This part is the surface on which a bottle tray sits in an oil filling machine. It travels front to back and starts at up to 5.6 m/s².

It stands on two aluminium legs, each 9 mm thick and 70 mm long. Their centre lines are 61.5 mm either side of the middle. Each leg has M4 threads in its top, 18 mm ahead of and behind the middle.

Trays have two 6 mm pins, 156 mm apart on the cross centre line. They are held by four M5 screws on a rectangle 156 mm wide and 84 mm deep. They need a flat seat and are changed often. A full tray weighs 10 kg.

Needles come down to 34 mm above the legs' tops, and the tray's own floor needs part of that. Essential oils will be spilt here. We need 200 a year.

A tray of 10 kg is a light load, so oil and daily tray changes decide the material. Phenolic laminate needs no coating that could chip or stain. At 8 mm it is milled from sheet of its own thickness, with no facing.

With 100 N midway between the legs, the moment is 100 × 123 / 4 = 3.1 N m. On a section 110 mm wide that gives 2.6 MPa and a sag of about 0.1 mm. The 8 mm also leaves 26 mm below the needles for the tray's floor.

The outline is 182 × 110 mm, which leaves 13 mm of material outside the tray's screw centres. The four M4 leg screws are countersunk, so the tray lies flat over them.

One pin hole is round and reamed, and the other is a milled slot. Both are 0.02 mm wider than the 6 mm pins, which leaves no play that matters. They and the M5 threads go right through, so oil and chips do not collect in them. The threads in laminate are the part to watch for wear.

With two round holes, a tray would drop on by hand only if its pins were spaced like the holes within 0.02 mm over 156 mm. At a usual ±0.05 mm on each spacing, the two can differ by 0.1 mm, and many trays would jam. So the right hole is a slot 6.02 mm wide and 7 mm long, with its length along the line through both pins, which gives its pin 0.5 mm either way. The left hole is round and places the tray.

CAD program (CadQuery, mm):

```python
"""Table."""

import cadquery as cq

CLEARANCE = {3: 3.4, 4: 4.5, 5: 5.5, 6: 6.6, 8: 9, 10: 11, 12: 13.5}
LEAD_IN = 0.5
FREE = 0.02
Y_CARRIAGE_W = 132
TABLE_LEG_T = 9
TABLE_LEG_HEAD = 18
TABLE_LEG_V = (Y_CARRIAGE_W - TABLE_LEG_T) / 2
TABLE_W, TABLE_D, TABLE_T = 182, 110, 8
FIXTURE_X, FIXTURE_Y, FIXTURE_PIN = 78, 42, 6  # holes for a tray's two pins and four screws
FIXTURE_SLOT = 7  # length of the right pin's slot, which takes up differences in the pins' spacing

table = (
    cq.Workplane("XY")
    .box(TABLE_W, TABLE_D, TABLE_T, centered=(True, True, False))
    .edges("|Z")
    .fillet(2)
    .faces(">Z")
    .workplane(origin=(0, 0, TABLE_T))
    .pushPoints([(FIXTURE_X, 0)])
    .slot2D(FIXTURE_SLOT, FIXTURE_PIN + FREE)
    .cutThruAll()
)

# the slot's lead-in
table = (
    table.faces(">Z")
    .edges(
        cq.selectors.BoxSelector(
            (FIXTURE_X - FIXTURE_SLOT, -FIXTURE_PIN, TABLE_T - 1),
            (FIXTURE_X + FIXTURE_SLOT, FIXTURE_PIN, TABLE_T + 1),
        )
    )
    .chamfer(LEAD_IN)
)

table = (
    table.faces(">Z")
    .workplane(origin=(0, 0, TABLE_T))
    .rarray(2 * TABLE_LEG_V, 2 * TABLE_LEG_HEAD, 2, 2)
    .cskHole(CLEARANCE[4], 2 * (1.12 * 4 + 0.1), 90)
    .faces(">Z")
    .workplane(origin=(0, 0, TABLE_T))
    .pushPoints([(-FIXTURE_X, 0)])
    .cskHole(FIXTURE_PIN + FREE, FIXTURE_PIN + FREE + 2 * LEAD_IN, 90)  # places the tray
    .faces(">Z")
    .workplane(origin=(0, 0, TABLE_T))
    .rarray(2 * FIXTURE_X, 2 * FIXTURE_Y, 2, 2)
    .hole(5)
)

result = table
```
